This piece parts a servo's gears from its motor and carries the lower ends of its shafts. z is from the servo's base, x from mid-body, all axes at y = 0.

- Case below z = 14 mm, cover above z = 16, both 36 x 15; inside they are 13 and 13.1 wide. Four 1.6 mm screws at 32.6 x 11.6. Two 2.5 mm dowels at (-15.8, -2.9) and (15.8, 2.9) align the cover, whose 4.3 mm bosses round them reach down to z = 16.
- x = -6.5: bearing 9 x 2.5, underside z = 14.3, 70 N. Below it, a 10 mm square potentiometer, face at z = 13.3, bush 3 x 0.9.
- x = 2: 3 mm pin bush, flange face z = 17.1, 70 N. A 10.84 mm wheel turns there, z = 17.15 to 17.95.
- x = 8.375: motor, 12 mm, face z = 14.8, nose 6 x 1.1, two M1.6 screws 4.6 mm from its axis, 75 degrees either side of +x. Its 2.94 mm pinion reaches z = 18.2 and meets that wheel. Above it, a 2.5 mm bush, face z = 21.35, 15 N, inside a gear's 5.3 mm hollow.
- Circuit board, top z = 5.1, needs supports.

Gear centres must hold within hundredths. 20,000 a year.

The second pin must stand right above the motor pinion, so the deck grows a dome over it: 4.9 mm outside, which leaves 0.2 mm to the gear's hollow, and 3.3 mm inside, 0.18 mm clear of the pinion. A window in the dome's side lets the wheel in.

That shape calls for injection moulding, in PA6-GF30 for stiffness. The mould's halves meet in the window at 5 degrees, so no slide is needed. A moulding alone won't hold the centres. The seats for bearing, bushes and dowels are cut afterwards in one holding, and the motor's 6.01 mm pilot is milled from the dowel holes.

Press seats are 0.03 mm tight. The potentiometer's bush sits in a 3.01 mm bore in line with the bearing. Its holder, 12 x 12.9 mm, also locates the deck across the case, and four legs run down from it to the board. A pocket from below evens out the thick floor.

The part in CadQuery (millimetres):

```python
"""Gear deck."""

import math
import cadquery as cq

LENGTH = 36
WIDTH = 15
CORNER_R = 0.8
WALL = 1
DRAFT = 0.6  # degrees, on tall moulded walls
DECK_Z = 14
COVER_Z = 16
SEAM = 0.2  # the broken edges that mark a seam
SMALL_LEAD_IN = 0.15
ROOM_W, ROOM_CORNER = 13.1, 3.9  # gear room, with corners cut off for the screws
DOWEL_PLACES = [(-15.8, -2.9), (15.8, 2.9)]
DOWEL_SEAT_D = 2.47
DOWEL_BOSS_D = 4.3
SCREW_INSET = 1.7
SCREW_HOLE = 1.8
SCREW_PITCH = (LENGTH - 2 * SCREW_INSET, WIDTH - 2 * SCREW_INSET)
GEAR_MODULE, PINION_TEETH, WHEEL_TEETH = 0.25, 9, 42
OUTPUT_X = -6.5
CENTRE_X = OUTPUT_X + 8.5  # the pin on which the first wheel turns
MOTOR_X = CENTRE_X + GEAR_MODULE * (WHEEL_TEETH + PINION_TEETH) / 2  # also the second pin
CENTRE_BUSH_D, SECOND_BUSH_D = 3, 2.5
FLANGE_T = 0.3
LOWER_BUSH_Z = 17.1
DOME_BUSH_Z = 21.35
SEAT_DEPTH = 2.05
PRESS = 0.03  # by which the nylon's seats are tight on bushes and bearings
LOWER_BEARING, LOWER_BEARING_Z = (5, 9), 14.3  # bore and outside of the MR95 in the deck
RELIEF = 0.2
FLOOR_Z, CEILING_Z = 16.8, 14.8  # top of the deck's floor, and the motor's seat under it
FIT, GLUE_LINE = 0.2, 0.15  # a side, round the floor in the top cover and round the potentiometer
DOME_D, DOME_BORE, DOME_ROOF_Z = 4.9, 3.3, 18.45
WINDOW_X, SHUT_OFF = -0.6, 5  # the dome's window, and the angle at which the mould's halves meet in it
HOLDER_Z, HOLDER_SIZE, HOLDER_R = 11, (12, 12.9), 0.4  # round the potentiometer
LEG_SIZE, LEG_PITCH = (1.6, 1.2), (10, 11.5)  # the board lies against four legs
CORING_AT, CORING_SIZE, CORING_Z = (-14.7, 1.7), (3.2, 4.6), 15.4  # evens out the floor's thickness
PILOT_PLAY = 0.01  # on the motor's nose and the potentiometer's bush
MOTOR_D = 12
MOTOR_NOSE = (6, 1.1)
MOTOR_SCREW_R, MOTOR_SCREW_ANGLE = 4.6, 75  # two M1.6 holes in the front face, off a diameter so that the motor fits one way
MOTOR_SCREW_Z = 16.2
MOTOR_SCREW_POCKET = 3.4
POT_Z = 13.3
POT_SIZE = 10
POT_BUSH_D = 3
POT_CORNER = 1.5  # one cut corner, so that it fits one way
BOARD_T = 0.8
BOARD_Z = 4.3
DECK_BUSHES = [((CENTRE_X, 0, LOWER_BUSH_Z - FLANGE_T), CENTRE_BUSH_D), ((MOTOR_X, 0, DOME_BUSH_Z - FLANGE_T), SECOND_BUSH_D)]


def polar(radius, angle):
    return radius * math.cos(math.radians(angle)), radius * math.sin(math.radians(angle))


MOTOR_SCREWS = [polar(MOTOR_SCREW_R, side * MOTOR_SCREW_ANGLE) for side in (-1, 1)]  # from the motor's axis


def level(z, x=0, y=0):
    return cq.Workplane("XY", origin=(x, y, z))


def seat(d, depth, side=1):
    """A round seat from z = 0 up, or down if side is -1, with its lead-in."""
    r = d / 2
    return (
        cq.Workplane("XZ")
        .polyline([(0, 0), (r + SMALL_LEAD_IN, 0), (r, side * SMALL_LEAD_IN), (r, side * depth), (0, side * depth)])
        .close()
        .revolve(360, (0, 0, 0), (0, 1, 0))
    )


def room_plan(inset=0):
    """The gear room seen from above."""
    return (
        cq.Sketch()
        .rect(LENGTH - WIDTH + ROOM_W - 2 * inset, ROOM_W - 2 * inset)
        .vertices()
        .chamfer(ROOM_CORNER)
        .reset()
        .vertices()
        .fillet(WALL)
    )


def pot_plan(gap=0):
    """The potentiometer's outline, with its one cut corner."""
    return (
        cq.Sketch()
        .rect(POT_SIZE + 2 * gap, POT_SIZE + 2 * gap)
        .vertices("<X and >Y")
        .chamfer(POT_CORNER)
        .reset()
        .vertices()
        .fillet(CORNER_R)
    )


deck = (
    level(DECK_Z)
    .box(LENGTH, WIDTH, COVER_Z - DECK_Z, centered=(True, True, False))
    .edges("|Z")
    .fillet(CORNER_R)
    .edges(">Z")
    .chamfer(SEAM)
)

# The floor stands up into the top cover and keeps the grease in
floor = (
    level(COVER_Z)
    .placeSketch(room_plan(FIT))
    .extrude(FLOOR_Z - COVER_Z)
    .cut(level(COVER_Z).pushPoints(DOWEL_PLACES).circle(DOWEL_BOSS_D / 2 + FIT).extrude(FLOOR_Z - COVER_Z))
)
floor = (
    floor.edges("|Z")
    .filter(lambda e: e.Center().x * e.Center().y > 0 and abs(e.Center().x) > 14)  # the corners beside the dowels
    .fillet(HOLDER_R)
    .edges(">Z")
    .chamfer(SMALL_LEAD_IN)
)
deck = deck.union(floor)

# Dome over the motor pinion, which carries the second pin
deck = deck.union(level(FLOOR_Z, MOTOR_X).circle(DOME_D / 2).extrude(DOME_BUSH_Z - FLANGE_T - FLOOR_Z, taper=DRAFT))

# The potentiometer's holder is the register for the middle case; its legs stand on the board.
# Drawn upside down, then turned over
holder_plan = cq.Sketch().rect(*HOLDER_SIZE).vertices().fillet(HOLDER_R)
leg_plan = cq.Sketch().rarray(*LEG_PITCH, 2, 2).rect(*LEG_SIZE).reset().vertices().fillet(HOLDER_R)
holder = (
    level(0)
    .placeSketch(holder_plan)
    .extrude(DECK_Z - HOLDER_Z, taper=DRAFT)
    .union(level(DECK_Z - HOLDER_Z).placeSketch(leg_plan).extrude(HOLDER_Z - BOARD_Z - BOARD_T, taper=DRAFT))
    .rotate((0, 0, 0), (1, 0, 0), 180)
    .translate((OUTPUT_X, 0, DECK_Z))
)
deck = deck.union(holder)

# The motor seats on its front face and is centred by its nose
nose_depth = MOTOR_NOSE[1] + RELIEF / 2
deck = (
    deck.cut(seat(MOTOR_D + RELIEF, CEILING_Z - DECK_Z).translate((MOTOR_X, 0, DECK_Z)))
    .cut(seat(MOTOR_NOSE[0] + PILOT_PLAY, nose_depth).translate((MOTOR_X, 0, CEILING_Z)))
    .cut(level(CEILING_Z, MOTOR_X).pushPoints(MOTOR_SCREWS).circle(SCREW_HOLE / 2).extrude(MOTOR_SCREW_Z - CEILING_Z))
)

# The potentiometer's pocket, and the bore that centres it by its bush
deck = deck.cut(level(HOLDER_Z, OUTPUT_X).placeSketch(pot_plan(GLUE_LINE)).extrude(POT_Z - HOLDER_Z)).cut(
    seat(POT_BUSH_D + PILOT_PLAY, LOWER_BEARING_Z - RELIEF - POT_Z).translate((OUTPUT_X, 0, POT_Z))
)
deck = deck.cut(
    level(DECK_Z, *CORING_AT)
    .box(*CORING_SIZE, CORING_Z - DECK_Z, centered=(True, True, False))
    .edges("|Z")
    .fillet(WALL)
)

# Inside of the dome, and the window through which the first wheel reaches the pinion
dome_depth = DOME_ROOF_Z - CEILING_Z - nose_depth
deck = deck.cut(
    level(CEILING_Z + nose_depth, MOTOR_X)
    .circle(DOME_BORE / 2 + dome_depth * math.tan(math.radians(DRAFT)))
    .extrude(dome_depth, taper=DRAFT)
)
window_y = math.sqrt((DOME_D / 2) ** 2 - WINDOW_X**2)
window_top = (
    level(DOME_ROOF_Z, MOTOR_X)
    .moveTo(WINDOW_X, window_y)
    .threePointArc((-DOME_D / 2, 0), (WINDOW_X, -window_y))
    .close()
    .val()
)
window_foot = window_top.offset2D(dome_depth * math.tan(math.radians(SHUT_OFF)), "intersection")[0]
window_foot = window_foot.moved(cq.Location((0, 0, -dome_depth)))
deck = deck.cut(cq.Workplane(obj=cq.Solid.makeLoft([window_top, window_foot])))

deck = deck.cut(level(DECK_Z).rarray(*SCREW_PITCH, 2, 2).circle(SCREW_HOLE / 2).extrude(COVER_Z - DECK_Z))
deck = deck.cut(level(DECK_Z, CENTRE_X).circle(CENTRE_BUSH_D / 2 + RELIEF).extrude(FLOOR_Z - SEAT_DEPTH - DECK_Z))

# Seats of the lower bearing, the bushes and the dowels, and pockets for the motor's screws
deck = deck.cut(
    seat(LOWER_BEARING[1] - PRESS, FLOOR_Z - LOWER_BEARING_Z, side=-1).translate((OUTPUT_X, 0, FLOOR_Z))
).cut(
    level(LOWER_BEARING_Z - RELIEF, OUTPUT_X).circle(sum(LOWER_BEARING) / 4).extrude(FLOOR_Z - LOWER_BEARING_Z + RELIEF)
)
for at, d in DECK_BUSHES:
    deck = deck.cut(seat(d - PRESS, SEAT_DEPTH, side=-1).translate(at))
for x, y in DOWEL_PLACES:
    deck = deck.cut(seat(DOWEL_SEAT_D, COVER_Z - DECK_Z, side=-1).translate((x, y, COVER_Z)))
deck = deck.cut(
    level(MOTOR_SCREW_Z, MOTOR_X).pushPoints(MOTOR_SCREWS).circle(MOTOR_SCREW_POCKET / 2).extrude(FLOOR_Z - MOTOR_SCREW_Z)
)

result = deck
```
